This part joins a robot's tyre to its gearmotor and has no bearing of its own. Distances run outward from the gearbox's front face. The steel shaft is 3 mm across, 2.5 mm over its flat, and ends at 10 mm with a 0.3 mm chamfer; a fixed bush around it reaches 0.8 mm. A deck lies 5 mm below the shaft's axis and ends at 1.3 mm.

The silicone tyre, cured in place in a hot mould, has a 30 mm bore from 6.1 to 34.1 mm. Two ribs inside it, 2 mm wide and 0.5 mm high, begin at 11.8 and 25.8 mm. The wheel carries 1.2 N and up to 20 mN m. It must come off with a hand tool, and low mass matters. Make 3,000 a year.

The hot mould would soften most cheap plastics, and a small clamping thread holds better in metal, so the hub is turned from 6061-T6.

A 9 mm boss faces the gearbox; at that size it would clear the deck's level by 0.5 mm even if it reached over it. The 3 mm bore ends in a shoulder 7.9 mm deep. The shaft's chamfer stops there and keeps the boss 1 mm off the bush, so nobody has to gauge the wheel's position.

An M3 set screw bears on the flat. Its hole is 2.3 mm from the boss's end, just clear of the rim, so a key reaches it from the side. A 3 mm long screw sinks 0.5 mm below the boss's surface.

Behind the boss the hub is hollowed to 27 mm, which saves 36 g and leaves a 1.5 mm rim, 1 mm under the two tyre grooves. A 2.5 mm web at the outer face joins rim and core. It has six countersunk 3 mm holes.

The model, in FreeCAD:

```python
"""Wheel hub. Axis along z from the end of the boss, which lies 1.8 mm outward from the gearbox's front face; the set screw enters from +y."""

import FreeCAD as App
import Part
from FreeCAD import Vector

MOTOR_X = 65.2  # front of the gearbox from the robot's centre line
SHAFT_D = 3
SHAFT_L = 10
SHAFT_CHAMFER = 0.3
HUB_X = 67  # end of the boss from the robot's centre line
HUB_D = 30
HUB_L = 33
BOSS_D = 9  # runs 0.5 above the deck's level
BOSS_L = 4
RIM_BORE = 27
WEB_T = 2.5
HUB_CHAMFER = 0.3
SEAT_L = MOTOR_X + SHAFT_L - SHAFT_CHAMFER - HUB_X  # reamed to a shoulder on which the shaft's tip stops, 1 mm before the boss would meet the bush
CENTRE_HOLE_D = 2.6  # beyond that shoulder; also the pilot for the reamer
FACE_HOLES = 6
FACE_HOLE_D = 3
FACE_HOLE_PCD = 17
FACE_SINK_D = 4
KEY_GROOVES = (10, 24)  # where the grooves that key the tyre begin
KEY_GROOVE_W = 2
KEY_GROOVE_DEPTH = 0.5
SET_SCREW_D = 3
SET_SCREW_AT = 2.3  # from the end of the boss

# half section as (radius, z), from the outer face down the rim
section = [(HUB_D / 2 - HUB_CHAMFER, HUB_L), (HUB_D / 2, HUB_L - HUB_CHAMFER)]
for z in reversed(KEY_GROOVES):
    section += [
        (HUB_D / 2, z + KEY_GROOVE_W),
        (HUB_D / 2 - KEY_GROOVE_DEPTH, z + KEY_GROOVE_W),
        (HUB_D / 2 - KEY_GROOVE_DEPTH, z),
        (HUB_D / 2, z),
    ]
section += [
    (HUB_D / 2, BOSS_L + HUB_CHAMFER),
    (HUB_D / 2 - HUB_CHAMFER, BOSS_L),
    (RIM_BORE / 2, BOSS_L),
    (RIM_BORE / 2, HUB_L - WEB_T),
    (BOSS_D / 2, HUB_L - WEB_T),
    (BOSS_D / 2, HUB_CHAMFER),
    (BOSS_D / 2 - HUB_CHAMFER, 0),
    # seat for the 3 mm D shaft of an N20 gearmotor
    (SHAFT_D / 2 + HUB_CHAMFER, 0),
    (SHAFT_D / 2, HUB_CHAMFER),
    # the shoulder, at the angle of the shaft's chamfer
    (SHAFT_D / 2, SEAT_L),
    (CENTRE_HOLE_D / 2, SEAT_L + (SHAFT_D - CENTRE_HOLE_D) / 2),
    (CENTRE_HOLE_D / 2, HUB_L - (FACE_SINK_D - CENTRE_HOLE_D) / 2),
    (FACE_SINK_D / 2, HUB_L),
]
# drawn on the -y side, so that the seam stays clear of the set screw
points = [Vector(0, -r, z) for r, z in section]
profile = Part.Face(Part.makePolygon(points + points[:1]))
hub = profile.revolve(Vector(0, 0, 0), Vector(0, 0, 1), 360)

sink_depth = (FACE_SINK_D - FACE_HOLE_D) / 2
face_hole = Part.makeCylinder(FACE_HOLE_D / 2, WEB_T, Vector(FACE_HOLE_PCD / 2, 0, HUB_L - WEB_T)).fuse(
    Part.makeCone(FACE_HOLE_D / 2, FACE_SINK_D / 2, sink_depth, Vector(FACE_HOLE_PCD / 2, 0, HUB_L - sink_depth))
)
for i in range(FACE_HOLES):
    hub = hub.cut(face_hole.rotated(Vector(0, 0, 0), Vector(0, 0, 1), i * 360 / FACE_HOLES))

set_screw = Part.makeCylinder(SET_SCREW_D / 2, BOSS_D, Vector(0, 0, SET_SCREW_AT), Vector(0, 1, 0))
hub = hub.cut(set_screw)

result = hub
Part.show(result)
```
